Expanding helium makes cold at the far end of a cryopump's refrigerator. A heat station closes the cylinder there and passes that cold to an array of plates. Heights are from its cold face.

- Cylinder: 304 tube, 38 mm bore, 40.5 mm outside over its last 10 mm, ending at 52 mm. Permanent joint.
- Displacer: 37.8 mm across. Its end moves between 13.5 and 38.5 mm and must keep 1.5 mm clear. Gas leaves it by side ports 14 mm above that end.
- Array: flat plate on the cold face over indium foil, four M4 screws on a 55 mm circle, at 45° to x, entering 6.8 mm.
- Diode: 8 mm across, M3 screw entering 5.5 mm, on the same circle at 180°, on the side away from the array.
- Room: the array's dishes surround it with 68 mm holes.
- 24 bar gauge inside, vacuum outside, 10 to 20 K.
- Mass 0.6 kg at most, for quick cooling.
- 400 a year.

Heat has to cross from gas to metal in a fraction of a second, so the gas needs a large cold surface. The station is a cup whose bare wall stands 40 mm above its floor. The displacer's ports rise to 40.5 mm above that floor, so their gas runs down along copper through a 0.2 mm gap. The wall offers π × 38.2 × 40 = 4,800 mm², four times the floor.

Oxygen-free copper conducts well at 14 K and suits furnace brazing. The cup is turned from bar, then drilled and tapped.

Brazing leaves copper soft. At the cylinder's socket the wall is 2.7 mm, and 2.5 × 20.3 / 2.7 = 19 N/mm² even without help from the tube inside.

The rim is 64 mm across and passes the dishes with 2 mm to spare. Round the 46 mm sleeve it leaves a ledge 9 mm wide for the 8 mm diode. All threads go right through the 8 mm rim, outside the helium. The four M4 threads stay open at the ledge, so they trap no gas. The diode's M3 thread does trap some: the array's foil and plate close it below, and 8 - 5.5 = 2.5 mm of the hole is shut in under the screw. The diode's screw must therefore be a vented one, with a 1 mm hole along its whole length. The mass is 0.5 kg.

The part in build123d (millimetres):

```python
"""Second station."""

from math import cos, radians, sin
from build123d import *

M3 = (3, 0.5)
M4 = (4, 0.7)
SLIP = 0.1  # play of the brazed socket
BORE_2 = 38
COLLAR_2 = 40.5
STATION_FLOOR = 12
STATION_RIM = 8
STATION_SOCKET = 10
SWEEP, SWEEP_PLAY = 40, 0.2  # bare copper wall, along which the cold gas flows: its height, and how much wider it is than the cylinder's bore
STATION_H = STATION_FLOOR + SWEEP + STATION_SOCKET
STATION_2_D = 64
STATION_2_PCD = 55
SLEEVE_2 = 46


def polar(r, angle):
    return r * cos(radians(angle)), r * sin(radians(angle))


def circle_of(pcd, n, start=0):
    return [polar(pcd / 2, start + 360 * k / n) for k in range(n)]


ARRAY_BOLTS = circle_of(STATION_2_PCD, 4, 45)
DIODE_AT = (-STATION_2_PCD / 2, 0)
UP = (Align.CENTER, Align.CENTER, Align.MIN)


def barrel(z, *steps, mode=Mode.ADD):
    """Round steps upward from z, each given as (diameter, height where it ends)."""
    for d, end in steps:
        with Locations((0, 0, z)):
            Cylinder(d / 2, end - z, align=UP, mode=mode)
        z = end


def bore(z, *steps):
    barrel(z, *steps, mode=Mode.SUBTRACT)


def holes(places, z, *steps):
    with Locations(*places):
        bore(z, *steps)


with BuildPart() as p:
    barrel(0, (STATION_2_D, STATION_RIM), (SLEEVE_2, STATION_H))
    bore(STATION_FLOOR, (BORE_2 + SWEEP_PLAY, STATION_FLOOR + SWEEP), (COLLAR_2 + SLIP, STATION_H))
    holes(ARRAY_BOLTS, 0, (M4[0], STATION_RIM))
    holes([DIODE_AT], 0, (M3[0], STATION_RIM))

result = p.part
```
